Each half turn of a gearbox shaft moves a tool disc on by one place, and a flag on this shaft has to tell the control, through a fixed inductive sensor, when to cut the brake motor. The shaft is 18 mm thick with a 6 mm key whose top lies 11.5 mm from the axis, and turns either way at 43 rpm, or 258°/s; at rest the key points up and the M12 sensor, of 2 mm range, looks at the shaft from the right with its face 28.9 mm from the axis. The signal should come about 14° before rest, because the shaft may stop up to 7.5° to either side of its mark; spacers of 28 mm diameter hold the flag from both sides, coolant mist reaches it, and we need 400 a year.

There is a stop at every half turn, so the flag needs two equal ends. I cut it by laser from 4 mm S235, which the sensor detects, and zinc-plate it.

The ends have a radius of 28 mm, which leaves a gap of 0.9 mm out of the sensor's 2 mm range. They are 14 mm wide. Half of that at 28 mm radius is an angle of 14.5°, so the edge reaches the sensor's axis that far before rest, in either direction of turning. The motor and brake then have between 7 and 22° to stop in, or 27 to 85 ms at full speed.

Between the ends the flag shrinks to a 32 mm hub, almost 13 mm away from the sensor, so the signal drops out clearly. The hub leaves 4 mm of steel over the keyway, and the spacers clamp on it. The keyway is cut square to the two ends, because the key points up while the sensor looks from the side.

The model, in OpenSCAD:

```openscad
// Brake flag.

$fn = 96;

DRIVER_BORE = 18;
BRAKE_FLAG_W = 14;
FLAG_HUB_R = 16;
FLAG_T = 4;
FLAG_R = 28;
FLAG_BORE = DRIVER_BORE + 0.2;
FLAG_KEYWAY = [6.2, 12];  // width, top
eps = 0.01;

// Bore and keyway for the reducer's shaft.
module flag_seat(length) {
    width = FLAG_KEYWAY[0];
    top = FLAG_KEYWAY[1];
    translate([0, 0, -eps]) {
        cylinder(d = FLAG_BORE, h = length + 2 * eps);
        translate([0, -width / 2, 0])
            cube([top, width, length + 2 * eps]);
    }
}

module vane() {
    difference() {
        linear_extrude(FLAG_T) {
            intersection() {
                circle(FLAG_R);
                square([BRAKE_FLAG_W, 2 * FLAG_R + 2], center = true);
            }
            circle(FLAG_HUB_R);
        }
        flag_seat(FLAG_T);
    }
}

vane();
```
